Each of a drone's four legs hangs from the hub by one of these. The leg is a 20 mm tube with a 1 mm wall that leans 22 degrees from upright, and its axis meets the hub's flat belly at the datum. Measured down the leg from there, the tube ends at 8 mm and has a 3.4 mm cross hole at 31 mm, level and square to the lean. The belly has two M4 clearance holes, 19 mm to each side of the datum, on a line parallel to that cross hole. In a full-thrust climb the tank and gear pull on each leg with about 120 N. Expect rain, spray and daily hosing; the works needs 4,000 a year.

The fitting has to turn a 22 degree lean into a flat face. As a moulding in glass-filled nylon, the angle costs nothing after the tool is made. The part lies on its side in the mould, a core pin forms the leg's bore and a slide forms the flange's face.

The socket is 26 mm across, with walls round the tube that thin with the bore's draft from 2.9 mm at the top to 2.6 mm at the mouth, and holds the leg's last 34 mm. Above the tube's end the bore narrows to 17.6 mm. That leaves a ledge over the whole of the tube's wall, so landing loads go straight into it and not through the bolt.

In flight the M3 cross bolt takes the pull: 120/(2 x 3 x 1) = 20 MPa of bearing in the leg's wall. The 4 mm flange has its two M4 holes 38 mm apart, drilled after moulding, and widens between them to carry the leaning barrel.

The model, in OpenSCAD:

```openscad
// Leg socket. Its origin lies where the leg's axis meets the hub's belly.

$fn = 96;

M3_CLEAR = 3.4;
M4_CLEAR = 4.5;
LEG_D = 20;
LEG_LEAN = 22;
SOCKET_PLAY = 0.2;
FITTING_WALL = 3;
FOOT_T = 4;
SOCKET_L = 42;
SOCKET_SEAT = 8;
SOCKET_BOLT = 31;
SOCKET_HOLES = 19;
eps = 0.01;

module outline(points, corner) {
    offset(r = corner) offset(delta = -corner) polygon(points);
}

// A round bar along z from height to height; it narrows toward the end by the draft.
module rod(start, end, d, draft = 0) {
    length = abs(end - start);
    translate([0, 0, start])
        mirror([0, 0, end < start ? 1 : 0])
            cylinder(h = length, d1 = d, d2 = d - 2 * length * tan(draft));
}

module posts(places, start, end, d, draft = 0) {
    for (place = places)
        translate(place) rod(start, end, d, draft);
}

// From a tube's axis to the flat under its cross bolt's head or nut.
function bolt_seat(d) = d / 2 + FITTING_WALL - 0.5;

// A cross bolt's hole along x through a fitting on a tube of diameter d, with a flat seat at each end.
module cross_hole(d) {
    rotate([0, 90, 0]) {
        rod(-d, d, M3_CLEAR);
        for (side = [-1, 1])
            rod(side * bolt_seat(d), side * (bolt_seat(d) + 1), 7.6, -10);
    }
}

// Turns z up the leg, which leans toward +y as it rises.
module leg_way() {
    rotate([-LEG_LEAN, 0, 0]) children();
}

// The section of a foot along x: it thins toward both ends by the draft, and has its full thickness at the bolts.
function rise(x, holes) = FOOT_T + (holes - abs(x)) * tan(0.55) - 0.03;

module foot_ridge(holes) {
    polygon([[-40, -1], [40, -1], for (x = [40, 0, -40]) [x, rise(x, holes)]]);
}

module foot() {
    intersection() {
        translate([0, 0, -FOOT_T - 1])
            linear_extrude(FOOT_T + 1)
                outline([
                    [SOCKET_HOLES + 6, -6], [SOCKET_HOLES + 6, 6],
                    [7, 15], [0, 15.4], [-7, 15],
                    [-SOCKET_HOLES - 6, 6], [-SOCKET_HOLES - 6, -6],
                    [-7, -17], [0, -17.4], [7, -17]
                ], 4);
        rotate([-90, 0, 0])
            linear_extrude(40, center = true)
                foot_ridge(SOCKET_HOLES);
    }
}

module tube() {
    difference() {
        leg_way() rod(8, -SOCKET_L, LEG_D + 2 * FITTING_WALL);
        translate([-50, -50, -1]) cube([100, 100, 50]);
    }
}

drilled = true;

module socket() {
    difference() {
        union() {
            tube();
            foot();
        }
        leg_way() {
            rod(-SOCKET_SEAT, -SOCKET_L - eps, LEG_D + SOCKET_PLAY, -0.55);
            rod(-SOCKET_SEAT - eps, 8, LEG_D - 2.4, -0.55);
            translate([0, 0, -SOCKET_BOLT]) cross_hole(LEG_D);
        }
        if (drilled)
            posts([[-SOCKET_HOLES, 0], [SOCKET_HOLES, 0]], -FOOT_T - 1, 1, M4_CLEAR);
    }
}

socket();
```
